Behind the load bay of a delivery robot a lock must be covered, and customers need a button there to shut the lid. Take as datum the place where the lid's 10 mm striker pin stands when shut, on the tub's flange: the lock reaches 12 mm left, 70 mm right and 24 mm up; screw holes for 3.9 mm screws from below lie 140 mm to each side and 4 mm back; a bought button with a 19 mm thread and 30 mm body belongs 106 mm to the left. The pin's tip ends 1.7 mm above the flange after swinging about an axis 602 mm forward and 101.5 mm up; the lid's inner panel comes down 26 mm in front, and its screw heads stop 40 mm above. The tail's foam seal runs 28.5 mm behind the pin, bowed to a radius of 1490 mm. The cover faces rain and sticky hands on 100 robots a year.

A hollow cap with bosses, a slot and a shaped top, a hundred times a year, is a print: sintered nylon, smoothed and painted so that it wipes clean.

It stands 37.5 mm high, clear of the lid's screw heads and tall enough for the button's 30 mm body. The front is 20 mm before the pin, which leaves 6 mm to the lid's panel. The shell is 2.5 mm thick and 376 mm wide, and falls away toward its ends.

The pin arrives on an arc. When its tip passes the top face it is still 4.9 mm behind its final place, so a round hole would catch it. The slot is 20 mm long fore and aft but only 13 wide, to let in little rain. Two 11 mm bosses take the screws from below, so none shows. The button sits in a 19.2 mm hole.

CAD program (FreeCAD, mm):

```python
"""Sill, drawn where it stands on the robot: x to the right, y forward, z up from the floor. The brief's datum lies at (0, -390, 498.5)."""

import FreeCAD as App
import Part
from FreeCAD import Vector

TAIL_Y = -428
TAIL_BOW = 1500
WALL = 2.5
WAIST_Z = 496
TAIL_SPAN = (252, 536)
STRIKER_Y = -390
STRIKER_D = 10
SILL_HALF, SILL_Y, BUTTON_X, SILL_SCREWS = 188, -370, -106, [(140, -394), (-140, -394)]
PILOT = {3.9: 3.1, 4.8: 3.9}
UP = Vector(0, 0, 1)


def both_sides(half):
    """An outline from its right half."""
    return half + [(-x, z) for x, z in reversed(half)]


def rounds(z, d, points, depth):
    return [Part.makeCylinder(d / 2, depth, Vector(x, y, z)) for x, y in points]


def slot(z, centre, length, width, depth):
    """A slot with its length along y."""
    x, y = centre
    r = width / 2
    s = length / 2 - r
    a, b = Vector(x + r, y - s, z), Vector(x + r, y + s, z)
    c, d = Vector(x - r, y + s, z), Vector(x - r, y - s, z)
    wire = Part.Wire([
        Part.LineSegment(a, b).toShape(),
        Part.Arc(b, Vector(x, y + length / 2, z), c).toShape(),
        Part.LineSegment(c, d).toShape(),
        Part.Arc(d, Vector(x, y - length / 2, z), a).toShape(),
    ])
    return Part.Face(wire).extrude(UP * depth)


def sill_form(inset):
    half, top = SILL_HALF - inset, TAIL_SPAN[1] - inset
    front, depth = SILL_Y - inset, 60
    corners = both_sides([(half, WAIST_Z + WALL - inset), (half, top - 20), (half - 36, top)])
    points = [Vector(x, front, z) for x, z in corners]
    form = Part.Face(Part.makePolygon(points + points[:1])).extrude(Vector(0, -depth, 0))

    for z, radius in [(top - 20, 6), (top, 30)]:
        edges = [e for e in form.Edges
                 if abs(e.CenterOfMass.y - (front - depth / 2)) < 0.01 and abs(e.CenterOfMass.z - z) < 0.01]
        form = form.makeFillet(radius, edges)

    rim = [e for e in form.Edges
           if abs(e.CenterOfMass.y - front) < 0.01 and e.CenterOfMass.z > WAIST_Z + WALL + 1]
    form = form.makeFillet(5 - inset, rim)

    tail = Part.makeCylinder(TAIL_BOW - 11 - inset, 80, Vector(0, TAIL_Y + TAIL_BOW, WAIST_Z - 10))
    return form.common(tail)


def make_sill():
    foot, top = WAIST_Z + WALL, TAIL_SPAN[1]
    part = sill_form(0).cut(sill_form(WALL))
    part = part.multiFuse(rounds(foot, 11, SILL_SCREWS, top - foot - 2)).removeSplitter()
    cuts = rounds(foot, PILOT[3.9], SILL_SCREWS, 14)
    cuts.append(slot(top - 5, (0, STRIKER_Y), 20, STRIKER_D + 3, 10))
    cuts += rounds(top - 5, 19.2, [(BUTTON_X, STRIKER_Y)], 10)
    for tool in cuts:
        part = part.cut(tool)
    return part.removeSplitter()


result = make_sill()
Part.show(result)
```
